- Holds a spark tester beside a crawler's cover, above its right-hand belt.
- Datum: the robot's centre; x aft, y right, z from the wall it stands on.
- Cover: side face at y 103, with M4 threads at x -20 and 105, z 123. Deck at z 139, with an M3 thread at x 26, y 91. Ahead of x -48 this edge drops to z 127. An M3 screw, sunk in the deck at x 14, y 98.5, holds the cover down.
- Tester's saddle: foot 62 mm wide, resting at z 111; M4 bolts at x -92 and -28, y 125 and 161.
- The belt runs below, its top at z 103.6, from y 104 to 154.
- A cable gland begins at x 129.
- Tester and saddle: about 0.7 kg at y 143, z 146, in any attitude, with knocks.
- 40 needed yearly.

A deck edge above, a side face and a shelf outside make a Z, and a Z folds from one sheet. At 40 a year laser cutting and two bends cost least. 5052 folds without cracking and stands the wet.

The tester's 0.7 kg sit 39 mm out from the middle of the web and 36 mm above that of the shelf. At the worst slant that is a lever of 53 mm, or 0.36 N m. On 86 mm of 2 mm shelf that is about 6 MPa, so even a tenfold knock is harmless.

The shelf's underside is at z 109, 5.4 mm over the belt; the bolt heads below it still clear by 3.2 mm. It is full width, out to y 174, only under the saddle. Behind that it shrinks to a flange out to y 117, which keeps the long web stiff.

The upper lip lies on the deck from x -36 aft, where the deck is at full height, and its screw keeps the rail from tipping outward.

A plain lip hides the cover's own screw at x 14, y 98.5, and the rail must then come off each time the cover is opened. So the lip has a 4.5 mm hole there for the 2.5 mm key. The screw's head can't pass, but it lies 9 mm below the lip, room enough to back out of its 6 mm of thread, and the screw then lifts off with cover and rail. The hole is drilled after folding, because it ends only 0.25 mm from the bend.

CAD program (build123d, mm):

```python
"""Probe rail."""

import math
from build123d import *

HULL_HALF = 103
DECK = 139
LEDGE = 127
PROBE_Y = 143
BRACKET_T, BRACKET_X, BRACKET_LIP, BRACKET_Z, BRACKET_OUT, SHELF_END = 2, (-104, 126), (-36, 85), 109, 174, (-18, 117)
BRACKET_SCREWS = [(-20, 123), (105, 123)]
LIP_SCREW = (26, 91)
COVER_SCREW, KEY_HOLE = (14, 98.5), 4.5
SADDLE_BOLT_X = (-92, -28)
SADDLE_BOLT_Y = 18
CLEAR = {2: 2.4, 2.5: 2.9, 3: 3.4, 4: 4.5, 5: 5.5, 6: 6.6}
UP = (0, 0, 1)
DOWN = (0, 0, -1)
AFT = (1, 0, 0)
RIGHT = (0, 1, 0)
SIDES = (-1, 1)
STANDING = (Align.CENTER, Align.CENTER, Align.MIN)
CUT = Mode.SUBTRACT


def rods(places, d, length, way=UP, mode=Mode.ADD):
    """Round bosses that start at the places and run along way."""
    with Locations(*[Plane(origin=p, z_dir=way) for p in places]):
        Cylinder(d / 2, length, align=STANDING, mode=mode)


def holes(places, d, depth, way=DOWN):
    rods(places, d, depth, way, CUT)


def block(x, y, z, mode=Mode.ADD):
    """A box between two values on each axis."""
    with Locations(tuple(sum(v) / 2 for v in (x, y, z))):
        Box(*(abs(b - a) for a, b in (x, y, z)), mode=mode)


def outline(points, plane=Plane.XY):
    """A closed outline; a third value rounds that corner."""
    with BuildSketch(plane) as sketch:
        with BuildLine():
            Polyline(*[p[:2] for p in points], close=True)
        make_face()
        for p in points:
            if len(p) > 2 and p[2]:
                fillet(sketch.vertices().sort_by_distance((p[0], p[1], 0))[0], p[2])
    return sketch.sketch


def bent(points, thickness, plane):
    """The section of a bent strip along a centre line; a third value is that bend's middle radius."""
    corners = [Vector(p[0], p[1]) for p in points]
    normals = [Vector(a.Y - b.Y, b.X - a.X).normalized() for a, b in zip(corners, corners[1:])]
    faces = {1: [], -1: []}
    for p, at, before, after in zip(points, corners, normals[:1] + normals, normals + normals[-1:]):
        mitre, left = (before + after) / (1 + before.dot(after)), math.copysign(1, before.cross(after).Z)
        for s in SIDES:
            q = at + mitre * (s * thickness / 2)
            faces[s].append((q.X, q.Y, p[2] - s * left * thickness / 2 if len(p) > 2 else 0))
    return outline(faces[1] + faces[-1][::-1], plane)


BRACKET = [(BRACKET_LIP[1], DECK + BRACKET_T / 2), (HULL_HALF + BRACKET_T / 2, DECK + BRACKET_T / 2, 1.5 * BRACKET_T),
           (HULL_HALF + BRACKET_T / 2, BRACKET_Z + BRACKET_T / 2, 1.5 * BRACKET_T), (BRACKET_OUT, BRACKET_Z + BRACKET_T / 2)]
SADDLE_BOLTS = [(x, PROBE_Y + s * SADDLE_BOLT_Y) for x in SADDLE_BOLT_X for s in SIDES]

with BuildPart() as rail:
    extrude(bent(BRACKET, BRACKET_T, Plane.YZ.offset(BRACKET_X[0])), BRACKET_X[1] - BRACKET_X[0], AFT)
    block((BRACKET_X[0], BRACKET_LIP[0]), (0, BRACKET_OUT), (LEDGE + 2, DECK + 5), CUT)  # the lip lies on the deck only
    block((SHELF_END[0], BRACKET_X[1]), (SHELF_END[1], BRACKET_OUT), (BRACKET_Z, LEDGE), CUT)  # and the shelf under the saddle only
    holes([(*LIP_SCREW, DECK + BRACKET_T)], CLEAR[3], BRACKET_T)
    holes([(*COVER_SCREW, DECK + BRACKET_T)], KEY_HOLE, BRACKET_T)  # lets the key reach the cover's own screw; drilled after folding
    holes([(x, HULL_HALF, z) for x, z in BRACKET_SCREWS], CLEAR[4], BRACKET_T, RIGHT)
    holes([(x, y, BRACKET_Z) for x, y in SADDLE_BOLTS], CLEAR[4], BRACKET_T, UP)

result = rail.part
```
